Under the conductor of a split current transformer, this piece closes the base and insulates the core. Heights are from the base's rim plane, x across and y along the conductor, both from its centre.

Requirements:
- Base: seat 48.4 x 32.4 mm, corner radius 2.7, 1.2 deep. Its side walls dip in a half oval 32 wide and 13 deep, which the piece continues. Inside width: 31.4 mm in y.
- Cured resin lies at -14.5.
- Core poles: |x| 17.9 to 22.7, |y| up to 8, faces at -4.5; they must stay reachable from above.
- Cover skirts enter to -4.0: |x| 17 to 23.95, |y| up to 10, inner wall 0.65 thick. They may arrive 1.3 off in y and must end within 0.2.
- Air path from trough to core, round the skirt: at least 5 mm.
- The conductor presses down with 100 N.
- Flame class V-0, 100,000 a year.

The piece is a 1.2 mm skin, flush in its seat, so its underside stays 0.3 mm above the resin. It is injection moulded in PA6 V0, a flame-rated nylon that welds well. The edges are moulded 0.12 mm proud and melt down to size in an ultrasonic weld.

Two sockets, open at the bottom, let the core poles show. Their throats are 20.4 mm wide in y, which leaves the skirts 0.2 mm a side. The mouths flare by another 1.8 mm a side, enough to gather the 1.3 mm error. At the outer ends the sockets are open, and the base's own wall closes them.

The socket's inner face stands at x 16.6. Air must cross the 0.6 mm lip, go 4 mm down and pass under the skirt to the core, about 5.3 mm. The conductor's load goes into the base's side walls, on which the trough's ends rest. All faces draw up or down, so the mould needs no slides.

The model, in FreeCAD:

```python
"""Saddle. Here z = 0 is the base's underside; the rim plane, the brief's datum, is at z = 41."""

import math

import FreeCAD as App
import Part
from FreeCAD import Vector

WIDTH, WALL, DRAFT = 50, 1.3, 0.5  # upright faces lean by the draft
SLOPE = math.tan(math.radians(DRAFT))
END = WIDTH / 2
FIT, PLAY = 0.1, 0.2  # clearances of seated and of free fits
BASE_D, BASE_H, BASE_R = 34, 41, 3.5
COVER_D = 20
SADDLE_W, SADDLE_Z = 32, 28
SKIN, RIM = 1.2, 0.8
SOCKET_Z, SOCKET_IN, THROAT_Z = 36.2, 16.6, 38.5
MOUTH_Y = 1.8  # the flared mouth centres the cover before the latch clicks
MOUTH_X = 0.35
BEVEL_H = 0.7


def outline(z, radius):
    """The base's rounded outline at the level z, with the given corner radius."""
    x, y = END - BASE_R, BASE_D / 2 - BASE_R
    corners = [(x, y, 0), (-x, y, 90), (-x, -y, 180), (x, -y, 270)]
    arcs = [Part.makeCircle(radius, Vector(cx, cy, z), Vector(0, 0, 1), a, a + 90)
            for cx, cy, a in corners]
    edges = []
    for arc, following in zip(arcs, arcs[1:] + arcs[:1]):
        start = arc.valueAt(arc.LastParameter)
        end = following.valueAt(following.FirstParameter)
        edges += [arc, Part.makeLine(start, end)]
    return Part.Wire(edges)


def base_form(inset=0):
    """The base's outside, or what lies inset within its walls and floor."""
    radius = BASE_R - inset
    lean = (BASE_H - inset) * SLOPE
    return Part.makeLoft([outline(inset, radius - lean), outline(BASE_H, radius)], True, True)


def over_deck(depth=0):
    """All that lies above the saddle and deck, reaching depth into them."""
    y = -2 * BASE_D
    a, b = SADDLE_W / 2 + depth, BASE_H - SADDLE_Z + depth
    deck = BASE_H - depth
    ellipse = Part.Ellipse(Vector(a, y, BASE_H), Vector(0, y, BASE_H + b), Vector(0, y, BASE_H))
    angle = math.asin(depth / b)
    first, last = math.pi + angle, 2 * math.pi - angle
    arc = Part.ArcOfEllipse(ellipse, first, last)
    lines = Part.makePolygon([
        ellipse.value(last),
        Vector(END, y, deck),
        Vector(END, y, deck + BASE_H),
        Vector(-END, y, deck + BASE_H),
        Vector(-END, y, deck),
        ellipse.value(first),
    ])
    profile = Part.Wire([arc.toShape()] + lines.Edges)
    return Part.Face(profile).extrude(Vector(0, 4 * BASE_D, 0))


def funnel(grow=0):
    """The section of the sockets, flared at the mouth, from end to end of the base."""
    throat = COVER_D / 2 + PLAY + grow
    side = [(throat - (THROAT_Z - SOCKET_Z) * SLOPE, SOCKET_Z), (throat, THROAT_Z), (throat + MOUTH_Y, BASE_H)]
    points = [Vector(-END, y, z) for y, z in side + [(-y, z) for y, z in side[::-1]]]
    return Part.Face(Part.makePolygon(points + points[:1])).extrude(Vector(WIDTH, 0, 0))


def sockets(reach=0):
    """The room for the two skirts, in the saddle and in the base's end walls, or reaching further out."""
    end, lean = END - RIM + reach, (BASE_H - SOCKET_Z) * SLOPE
    side = [(SOCKET_IN, BASE_H), (SOCKET_IN + lean, SOCKET_Z), (end - lean, SOCKET_Z),
            (end - BEVEL_H * SLOPE, BASE_H - BEVEL_H), (end + MOUTH_X, BASE_H)]
    points = [Vector(x, -BASE_D, z) for x, z in side]
    socket = Part.Face(Part.makePolygon(points + points[:1])).extrude(Vector(0, 2 * BASE_D, 0))
    both = socket.fuse(socket.mirror(Vector(0, 0, 0), Vector(1, 0, 0)))
    return both.common(funnel())


proud = 0

saddle = base_form(RIM - proud).common(over_deck(SKIN))
saddle = saddle.fuse(funnel(SKIN).common(base_form(WALL + FIT))).removeSplitter()
saddle = saddle.cut(over_deck()).cut(sockets(RIM)).removeSplitter()

result = saddle
Part.show(result)
```
